This piece holds the pivot of a wheel-carrying arm under a factory cart and shields the electronics above from a castor. Datum: middle of the pivot axis, y forward, z up, in mm.
- The arm is 73 wide over its bush flanges and swings ±4° on a 12 mm pin; the pivot carries up to 900 N.
- A 20 mm rubber buffer on the arm at y = -105 stands to z = 22. It must stop the swing at 4°, with up to 850 N.
- The arm's castor swivels about y = -92 and sweeps a radius of 47. Its wheel's top is at z = -20 and rises about 7. Its 60 mm plate must be covered.
- Floor plate's top at z = -19, with slots at x = ±39, y = -45.
- A frame wall lies at 41 to one side, left or right. It ends at y = -11 against a 3 mm bulkhead, which also crosses above this piece; both are welded to it.
- An electronics plate rests on top, with M4 screws at x = 0, y = -23.5 and -117.5.
- 400 a year.

One folded tunnel can be bearing, stop, shelf and splash guard together. I use 4 mm S235, laser-cut and bent to a U, 82 mm wide outside. Inside are 74 mm, which leaves the arm 1 mm of end play. The shape is symmetrical, so it serves both sides.

The roof's height follows from the buffer's far edge at full swing: 22 cos 4° + 115 sin 4° = 30 mm. Taken as a 50 mm strip over the 74 mm span, the roof sees about 118 MPa from 850 N. Its 4 mm also hold the M4 threads.

It runs 36 mm ahead of the pivot and 124 behind, just past the castor's plate. A sideways castor would come within a millimetre of the legs when it rises, and touch them once the buffer gives, so their rear lower corners are notched 60 x 12 mm. One tongue on each leg locates it. The 12 mm pin holes are reamed in line after welding, because weld heat would pull finished bores apart.

The model, in CadQuery:

```python
"""Clevis. A tunnel over the rocker, welded to pan, wall and bulkhead; its roof meets the buffer on the rocker's heel and carries the electronics plate."""

from math import cos, radians, sin
import cadquery as cq

FRAME = 3
HEAVY = 4
TONGUE_L = 16
TONGUE_DEEP = 2.5
FLOOR_Z = 48
FLOOR_TOP = FLOOR_Z + FRAME
WALL_X = 118
TYRE_D = 140
AXLE_Z = TYRE_D / 2
CASTOR_X = 159
CASTOR_Y = 238
PIN_D = 12
ARM_L = 146
ARM_BAR = 32
SWING = 4
CLEVIS_W, CLEVIS_FOOT = 2 * (CASTOR_X - WALL_X), FLOOR_TOP - AXLE_Z
CLEVIS_AHEAD, CLEVIS_BEHIND, CLEVIS_NOTCH = 36, 124, (60, 12)  # from the pivot; the notch in its legs clears the raised castor
ARM_HEEL = CASTOR_Y - ARM_L + 31
BUFFER_D = 20
BUFFER_PROUD = 6
BUFFER_Y = 18 - ARM_HEEL
CLEVIS_ROOF = round((ARM_BAR / 2 + BUFFER_PROUD) * cos(radians(SWING)) + (abs(BUFFER_Y) + BUFFER_D / 2) * sin(radians(SWING)), 1)
PLATE_PITCH = 94
PLATE_Y = 216.5


def tunnel(width, top, radius):
    """A block from the feet up to this height, with its upper long edges rounded."""
    return (
        cq.Workplane("XZ", origin=(0, CLEVIS_AHEAD, CLEVIS_FOOT))
        .rect(width, top - CLEVIS_FOOT, centered=(True, False))
        .extrude(CLEVIS_AHEAD + CLEVIS_BEHIND)
        .edges("|Y and >Z")
        .fillet(radius)
    )


notch = (
    cq.Workplane("YZ", origin=(0, -CLEVIS_BEHIND, CLEVIS_FOOT))
    .rect(2 * CLEVIS_NOTCH[0], 2 * CLEVIS_NOTCH[1])
    .extrude(CLEVIS_W, both=True)
    .edges("|X")
    .fillet(HEAVY)
)
tongues = (
    cq.Workplane("XY", origin=(0, -45, CLEVIS_FOOT))
    .pushPoints([(-(CLEVIS_W - HEAVY) / 2, 0), ((CLEVIS_W - HEAVY) / 2, 0)])
    .rect(HEAVY, TONGUE_L)
    .extrude(-TONGUE_DEEP)
)
pin = cq.Workplane("YZ").circle(PIN_D / 2).extrude(CLEVIS_W / 2, both=True)  # 12 H8, reamed in line after welding
roof_screws = (
    cq.Workplane("XY", origin=(0, ARM_L - PLATE_Y, CLEVIS_ROOF))
    .pushPoints([(0, -PLATE_PITCH / 2), (0, PLATE_PITCH / 2)])
    .circle(4 / 2)
    .extrude(HEAVY)
)

clevis = (
    tunnel(CLEVIS_W, CLEVIS_ROOF + HEAVY, 2 * HEAVY)
    .cut(tunnel(CLEVIS_W - 2 * HEAVY, CLEVIS_ROOF, HEAVY))
    .cut(notch)
    .union(tongues)
    .cut(pin)
    .cut(roof_screws)
)

result = clevis
```
